Behind a robot's shoulder a spring balancer hangs between two upright plates. This part joins the plates to the turret's cast floor.

Datum: the turret's axis at the floor's machined seat; x forward, y left, z up, in mm.
- Seat: x -338 to -135, y -285 to -35.
- M20 threads in the floor at (-300, -120), (-300, -260), (-170, -190) and (-170, -260).
- 16 mm dowels, 20 proud, at (-235, -80) and (-235, -255).
- The uprights are 30 thick and stand at y -65 to -35 and y -395 to -365, from x -330 to -140.
- The balancer's pivot line is at x -450, z 390. It is pulled by up to 23 kN, forward and 24° upward, shared by both uprights.
- Indoor, dusty; 40 a year.

One upright stands 80 to 110 mm outside the cast seat, so the foot must carry it as an overhang. Half the pull at pivot height twists that overhang by about 4.9 kN m. In S355 plate 220 mm wide and 45 mm thick this gives roughly 4.9e6 / (0.29 x 220 x 45²) = 38 MPa of shear, which is low and keeps the balancer in line.

The plate is flame-cut, 220 x 384 mm, and runs 12 mm past each upright to leave room for the weld. The uprights are welded on first. The holes are drilled and reamed afterwards, so that welding can't shift them.

Four 22 mm holes take M20 screws. The pull tips the foot over its front edge by about 11 kN m, which puts some 30 kN on each rear screw, well within an M20. Two 16.05 mm holes, 23 mm deep from below, fit over the dowels.

The part in build123d (millimetres):

```python
"""Cradle foot."""

import math
from collections import namedtuple
from build123d import *

BALANCER_Y = -215
HORN_IN = 150
HORN_T = 30
CRADLE_T = 45
CRADLE_BOLTS = [(-300, -120), (-300, -260), (-170, -190), (-170, -260)]
CRADLE_PINS = [(-235, -80), (-235, -255)]
CLEAR = {3: 3.4, 4: 4.5, 5: 5.5, 6: 6.6, 8: 9, 10: 11, 12: 13.5, 16: 17.5, 20: 22, 24: 26}
WAYS = {"+x": (1, 0, 0), "-x": (-1, 0, 0), "+y": (0, 1, 0), "-y": (0, -1, 0), "+z": (0, 0, 1), "-z": (0, 0, -1)}
CUT = Mode.SUBTRACT


def point(axis, level, spot):
    """A point at that level of the axis; spot gives its other two coordinates, in the order x, y, z."""
    rest = list(spot[:2])
    rest.insert("xyz".index(axis[-1]), level)
    return Vector(*rest)


def at(origin, z="+z", x=None):
    """A place whose Z and X axes point the named ways."""
    return Location(Plane(origin, x_dir=WAYS[x or ("+y" if z[1] == "x" else "+x")], z_dir=WAYS[z]))


def on(way, level, spots=((0, 0),)):
    """Places on a face that looks that way."""
    return [at(point(way, level, spot), way) for spot in spots]


def polar(r, degrees, centre=(0, 0)):
    return centre[0] + r * math.cos(math.radians(degrees)), centre[1] + r * math.sin(math.radians(degrees))


def corners(x0, x1, y0, y1, r):
    """The corner circles of a rounded rectangle."""
    return [(x0 + r, y0 + r, r), (x1 - r, y0 + r, r), (x1 - r, y1 - r, r), (x0 + r, y1 - r, r)]


def hull(axis, level, circles, grow=0):
    """The outline of a band laid round circles (u, v, r), which are given anticlockwise."""
    if len(circles) == 1:
        return Wire.make_circle(circles[0][2] + grow, Plane(at(point(axis, level, circles[0]), "+" + axis[-1])))
    pairs = list(zip(circles, circles[1:] + circles[:1]))
    leave = [math.degrees(math.atan2(b[1] - a[1], b[0] - a[0]) - math.acos((a[2] - b[2]) / math.dist(a[:2], b[:2]))) for a, b in pairs]
    rim = lambda c, angle: point(axis, level, polar(c[2] + grow, angle, c))
    edges = []
    for k, (a, b) in enumerate(pairs):
        middle = leave[k - 1] + (leave[k] - leave[k - 1]) % 360 / 2
        edges += [Edge.make_three_point_arc(rim(a, leave[k - 1]), rim(a, middle), rim(a, leave[k])), Edge.make_line(rim(a, leave[k]), rim(b, leave[k]))]
    return Wire(edges)


Feature = namedtuple("Feature", "kind places d depth above more", defaults=(0, None))


def drilled(places, d, depth, above=0):
    return Feature("drill", places, d, depth, above)


def reamed(places, d, depth):
    return Feature("ream", places, d, depth)


def machine(features):
    """Cuts the features out of the part that is being built."""
    for f in features:
        if f.kind == "rebate":
            with Locations(*f.places):
                Box(f.more, f.d, f.above, align=(Align.CENTER, Align.MIN, Align.MIN), mode=CUT)
            continue
        if f.kind == "slot":
            with BuildSketch(*f.places) as slots:
                SlotCenterToCenter(f.more, f.d)
            extrude(slots.sketch, -f.depth, mode=CUT)
            continue
        if f.kind == "face":
            way, level, circles = f.more
            add(Solid.extrude(Face(hull(way, level, circles)), Vector(WAYS[way]) * f.above), mode=CUT)
            continue
        tip = 0 if f.kind in ("bore", "spot") else 0.3 * f.d
        half = Wire.make_polygon([(0, 0, f.above), (f.d / 2, 0, f.above), (f.d / 2, 0, -f.depth), (0, 0, -f.depth - tip)])
        with Locations(*f.places):
            add(Solid.revolve(Face(half), 360, Axis.Z), mode=CUT)


def plate(circles, t):
    """Adds a flat plate on XY."""
    extrude(Face(hull("z", 0, circles)), t, dir=(0, 0, 1))


CRADLE_FOOT_CUTS = [drilled(on("+z", CRADLE_T, CRADLE_BOLTS), CLEAR[20], CRADLE_T), reamed(on("-z", 0, CRADLE_PINS), 16.05, 23)]

reach = HORN_IN + HORN_T + 12
with BuildPart() as piece:
    plate(corners(-345, -125, BALANCER_Y - reach, BALANCER_Y + reach, 12), CRADLE_T)
    machine(CRADLE_FOOT_CUTS)

result = piece.part
```
